- Two of these form the flat sides of a gate valve's vacuum case. One piece must serve both places: as the gate's seat in front, and as the carriage's track behind.
- Datum: the port axis. Port bore 63.5 mm.
- Outer face: a port flange with a pilot 79.9 mm across and 1 mm long, joined permanently. 0.6 mm of the pilot enters the plate; the 0.4 mm gap left round it keeps filler from the flange's threads.
- Inner face: a U-shaped rim, 90 mm wide outside and 84 mm inside, from 43 mm below the axis to 118 mm above, outer corners R7.
- The top 4 mm enters a flange socket cut to suit, with corners of about R1.
- The gate's O-ring presses on a 69 mm circle with 590 N.
- Wheels run 36.5 to 41.4 mm off the centreline, up to 280 N each.
- 1 bar outside, vacuum inside; 150 °C bake.
- Quantity: 600 a year.

The outline is flat, so I laser-cut it from 304 sheet with grinding allowance. The port is then bored, and the inner face ground and lapped, because the O-ring seals directly on it.

Thickness follows from air pressure. Between the rim's walls the plate is at worst a fixed strip 84 mm wide; at 3 mm it sees 0.1 × 84²/(2 × 3²) = 39 MPa, about a fifth of annealed yield. The wheels run within 5.5 mm of the rim, so their load bends the plate little.

A recess 80 mm across and 0.6 mm deep centres the port flange with 0.05 mm a side for filler. The outer edges are rounded to 1 mm to match the socket's corners, except at the mouth, which stays square. Nothing on the plate is handed, so the same piece turns over for the other side.

The model, in OpenSCAD:

```openscad
// Side plate, laid flat: x runs up from the port axis to the mouth. Its face at z = 0 lies inside: the seat on the front plate, the wheels' track on the back one.

$fn = 96;

BORE = 63.5;
PILOT_D = 80;
PILOT_DEPTH = 0.6;
WALL = 3;
CASE_W = 90;
CASE_END = -43;
CASE_R = 7;
CASE_EDGE_R = 1;
FLANGE_X = 114;
SOCKET_DEPTH = 4;
CASE_MOUTH = FLANGE_X + SOCKET_DEPTH;

eps = 0.01;
EDGE_STEPS = 16;

// Half of the plate's section, from its middle out to the rounded upper edge
module half_section(width) {
    polygon(concat(
        [[0, 0], [width, 0]],
        [for (i = [0 : EDGE_STEPS])
            let (a = 90 * i / EDGE_STEPS)
            [width - CASE_EDGE_R + CASE_EDGE_R * cos(a),
             WALL - CASE_EDGE_R + CASE_EDGE_R * sin(a)]],
        [[0, WALL]]
    ));
}

module case_plate() {
    hull() {
        // Rounded corners at the closed end
        for (side = [-1, 1])
            translate([CASE_END + CASE_R, side * (CASE_W / 2 - CASE_R), 0])
                rotate_extrude()
                    half_section(CASE_R);

        // Square end at the mouth
        for (m = [0, 1])
            mirror([0, m, 0])
                translate([CASE_MOUTH - eps, 0, 0])
                    rotate([90, 0, 90])
                        linear_extrude(eps)
                            half_section(CASE_W / 2);
    }
}

difference() {
    case_plate();

    translate([0, 0, -eps])
        cylinder(d = BORE, h = WALL + 2 * eps, $fn = 192);
    translate([0, 0, WALL - PILOT_DEPTH])
        cylinder(d = PILOT_D, h = PILOT_DEPTH + eps, $fn = 192);
}
```
